Two planetary stages of a robot joint, each 6:1, run inside one fixed internal gear. Design that gear. Datum: its front face.

- Each stage: a 13-tooth sun and three 26-tooth planets, 11.7 mm from the axis; module 0.6, 20 degrees. The planets are shifted −0.4, have a 13.62 mm root circle and are thinned 0.015 mm per tooth. Each mesh needs 0.03 mm of play.
- Planets run from 0.1 to 11.3 mm and from 17.8 to 22.0 mm.
- Front housing: 53.6 mm recess, with three 3 mm dowels on a 49 mm circle, each 15 degrees from a screw.
- Rear housing: face at 2 mm, 44.4 mm bore from 2 to 11 mm. Six M3 screws on a 50 mm circle pull the housings together.
- A lid, 42.36 mm across, closes the rear; its seat starts at 22.1 mm and is 1.7 mm deep.
- Peak reaction: 73 N·m.
- 1,500 a year.

With a 13-tooth sun, 6:1 asks for 13 × 5 = 65 teeth, and the planets' shift sets the ring's at −0.4. Both stages use the same teeth, so one broach cuts them in one pull. The lid's 42.4 mm recess is wider than the 40.02 mm root circle and leaves the broach free.

The tooth tips stop at 37.9 mm, 0.44 mm clear of the planets' root circle. Behind the roots, 2.2 mm of rim remains.

A 2 mm flange is clamped between the housings, with open slots for the six screws. If the dowels carried all 73 N·m, each would take 1 kN, about 180 MPa on the flange, which steel takes easily.

The blank is turned from quenched and tempered 42CrMo4. The teeth are nitrided 0.15 mm deep to 55 HRC. With no quench, they and the dowel holes stay as cut. The seats are ground afterwards.

CAD program (build123d, mm):

```python
"""Ring gear."""

import math
from build123d import *

CLEAR = {1.6: 1.8, 2: 2.4, 3: 3.4}  # ISO 273, medium
SLIP = 0.02  # off the shaft, at a pilot
EDGE = 0.15
LEAD = 0.3
Z_BARREL = 10
RIM_CIRCLE = 50
RIM_SCREWS = 6
DOWEL_D = 3
KEY_DOWEL_CIRCLE, KEY_DOWEL_ANGLE = 49, 45
MODULE = 0.6
PRESSURE_ANGLE = 20
RING_TEETH = 65
SHIFT = 0.4  # on the suns; planets and ring have the opposite
THINNING = 0.015  # of each tooth; the two in a mesh make its 0.03 mm of play
RING_ROOT = MODULE * (RING_TEETH + 2.5 - 2 * SHIFT)
RING_TIP = 37.9  # shortened, to clear the planets' roots
RING_GEAR_D = 44.4  # a rim of 3.6 modules behind the roots
RING_FLANGE_D = 53.6
RING_DOWEL_HOLE = DOWEL_D + 0.03
Z_RING_GEAR = 8
Z_LID, Z_LID_WALL = 30.1, (31, 31.8)
LID_RIM = (40.4, 42.4)
RING_FLANGE_T, RING_TEETH_L, RING_GEAR_L = (z - Z_RING_GEAR for z in (Z_BARREL, Z_LID, Z_LID_WALL[1]))
RING_GEAR_OUTSIDE = [(RING_FLANGE_D - SLIP, 0, LEAD), (RING_FLANGE_D - SLIP, RING_FLANGE_T, EDGE), (RING_GEAR_D - SLIP, RING_FLANGE_T), (RING_GEAR_D - SLIP, RING_GEAR_L, LEAD)]
RING_GEAR_INSIDE = [(RING_TIP, 0, LEAD), (RING_TIP, RING_TEETH_L, LEAD), (LID_RIM[1], RING_TEETH_L), (LID_RIM[1], RING_GEAR_L, LEAD)]


def polar(radius, angle):
    return radius * math.cos(math.radians(angle)), radius * math.sin(math.radians(angle))


def chamfered(corners):
    """The closed run of (diameter, z) through these corners, with their chamfers cut."""
    run = []
    for before, corner, after in zip([corners[-1], *corners], corners, [*corners[1:], corners[0]]):
        size = corner[2] if len(corner) > 2 else 0
        for other in (before, after) if size else ():
            share = size / math.hypot((other[0] - corner[0]) / 2, other[1] - corner[1])
            run.append((corner[0] + (other[0] - corner[0]) * share, corner[1] + (other[1] - corner[1]) * share))
        if not size:
            run.append(corner[:2])
    return run


def section(outside, inside=None):
    """Half the section of a turned piece; outside and inside both run from front to rear."""
    inside = inside or [(0, outside[0][1]), (0, outside[-1][1])]
    with BuildSketch(Plane.XZ) as half:
        with BuildLine():
            Polyline([(d / 2, z) for d, z in chamfered(outside + inside[::-1])], close=True)
        make_face()
    return half.sketch


def facing_front(z):
    """A face that looks to the front; angles on it count as on the rear faces, with the sign turned."""
    return Plane((0, 0, z), x_dir=(1, 0, 0), z_dir=(0, 0, -1))


def flank(teeth, shift, thinning, inner, outer, steps=4):
    """Points (radius, half the tooth's angle) up one involute flank, between two diameters."""
    alpha = math.radians(PRESSURE_ANGLE)
    base, involute = MODULE * teeth / 2 * math.cos(alpha), lambda a: math.tan(a) - a
    half = (math.pi / 2 + 2 * shift * math.tan(alpha) - thinning / MODULE) / teeth + involute(alpha)
    start = max(inner / 2, base)
    radii = [start + (outer / 2 - start) * (k / steps) ** 1.5 for k in range(steps + 1)]
    return [(r, math.degrees(half - involute(math.acos(min(base / r, 1))))) for r in [inner / 2] * (inner / 2 < base) + radii]


def toothed(teeth, shift, thinning, inner, outer):
    """The outline of a spur gear, with a tooth on +x."""
    side, pitch = flank(teeth, shift, thinning, inner, outer), 360 / teeth
    with BuildLine() as tooth:
        for way in (-1, 1):
            points = [polar(r, way * angle) for r, angle in side]
            if len(points) > 5:  # radial below the base circle
                Line(points[:2])
            Spline(points[-5:])
        ThreePointArc([polar(outer / 2, way * side[-1][1]) for way in (-1, 0, 1)])
        ThreePointArc([polar(inner / 2, angle) for angle in (side[0][1], pitch / 2, pitch - side[0][1])])
    with BuildSketch() as outline:
        make_face([place * edge for place in PolarLocations(0, teeth) for edge in tooth.edges()])
    return outline.sketch


RING_SPACES = (RING_TEETH, -SHIFT, -THINNING, RING_TIP, RING_ROOT)


def notches(circle, width, count, angle=0):
    """Slots that start on a circle and open to the outside."""
    with BuildSketch() as slots:
        with PolarLocations(circle / 2, count, angle):
            with Locations((circle / 4, 0)):
                SlotCenterToCenter(circle / 2, width)
    return slots.sketch


with BuildPart() as gear:
    revolve(section(RING_GEAR_OUTSIDE, RING_GEAR_INSIDE), Axis.Z)
    extrude(toothed(*RING_SPACES[:3], RING_TIP - 0.1, RING_ROOT), RING_GEAR_L, dir=(0, 0, 1), mode=Mode.SUBTRACT)
    extrude(notches(RIM_CIRCLE, CLEAR[3], RIM_SCREWS), RING_FLANGE_T, mode=Mode.SUBTRACT)
    with Locations(facing_front(0)), PolarLocations(KEY_DOWEL_CIRCLE / 2, 3, -KEY_DOWEL_ANGLE):
        CounterSinkHole(RING_DOWEL_HOLE / 2, RING_DOWEL_HOLE / 2 + EDGE, RING_FLANGE_T, 90)

result = gear.part
```
